A track tensioner needs a member that slides in a fixed square tube, 36 mm inside and 135 mm long, and carries the idler wheel on its front end. Measured from the tube's front mouth, that end stands 33 mm ahead in the middle setting, and travels 50 mm further forward and 40 mm back. An M8 screw through the tube's outboard wall, 55 mm behind the mouth, must end the travel both ways; its tip reaches 2.7 mm past the slider's face. A coil spring 28 mm across pushes from inside against a plate, 35 mm square and 8 mm thick, which is welded onto the front end and holds the idler. The idler's axis is 36 mm ahead of the slider's front end and 18 mm lower, its middle 70 mm outboard. It can be pushed back with 2,570 N and down with 1,480 N, which turns the slider up to 2.5 degrees in the tube. Behind the tube, 62 mm are free. Grease is allowed; 80 a year.

The spring has to fit inside and the guide outside, which leaves a ring between 28 and 36 mm. Square tube of 35 x 35 x 3 mm fills it, with half a millimetre of play on each side both ways.

At 168 mm long it fills the whole guide in the middle setting and still has 85 mm in it when fully forward. That is the worst case: the idler's offsets bend the tube with about 180 N m sideways and 220 N m upright. With the slot in one wall this makes roughly 130 MPa, which S235 bears.

The slot for the stop screw is cut in the outboard wall only. It is 98.5 mm long: 90 of travel, 8 for the screw and 0.5 of play. It is 11 mm wide because the turned slider moves its wall sideways by 0.8 mm, and the screw should meet only the slot's ends. The screw's tip stays within the 3 mm wall, clear of the spring.

The tube is sawn, then slotted. The weld to the front plate must be ground flush, because fully back that end goes 7 mm into the guide. The rear end gets a 1 mm chamfer, so that its edges don't scrape the guide.

The model, in OpenSCAD:

```openscad
// Slider, in its middle setting. X runs to the rear, with the guide's front mouth at X = -555; Z points outboard from the tube's axis.

$fn = 96;
eps = 0.01;

SLIDER = 35;
SLIDER_T = 3;
SLIDER_R = 6;
SLIDER_LEAD = 1;
SLIDER_X = [-588, -420];
SLIDE = [-50, 40];  // forward it takes up 80 mm of track, back it lets the track's guide horns over the idler
// a screw through the guide ends the slider's travel in a slot, whose sides stay clear of it
KEEP_X = -500;
KEEP_ROOM = 8.5;
KEEP_SLOT = 11;
SLOT_X = KEEP_X - (SLIDE[0] + SLIDE[1]) / 2;
SLOT_L = SLIDE[1] - SLIDE[0] + KEEP_ROOM;

// a square bar along z with rounded edges, its top end chamfered by lead
module rounded_bar(size, radius, length, lead = 0) {
    c = size / 2 - radius;
    hull()
        for (x = [-c, c], y = [-c, c])
            translate([x, y, 0]) {
                cylinder(r = radius, h = length - lead);
                if (lead > 0)
                    translate([0, 0, length - lead])
                        cylinder(r1 = radius, r2 = radius - lead, h = lead);
            }
}

module box_section(size, wall, radius, length, lead) {
    difference() {
        rounded_bar(size, radius, length, lead);
        translate([0, 0, -eps])
            rounded_bar(size - 2 * wall, radius - wall, length + 2 * eps);
    }
}

module slot_overall(length, width) {
    hull()
        for (side = [-1, 1])
            translate([side * (length - width) / 2, 0])
                circle(d = width);
}

module slider() {
    difference() {
        translate([SLIDER_X[0], 0, 0])
            rotate([90, 0, 90])
                box_section(SLIDER, SLIDER_T, SLIDER_R,
                            SLIDER_X[1] - SLIDER_X[0], SLIDER_LEAD);  // the chamfered end runs in the guide
        translate([SLOT_X, 0, 0])
            linear_extrude(SLIDER)
                slot_overall(SLOT_L, KEEP_SLOT);
    }
}

slider();
```
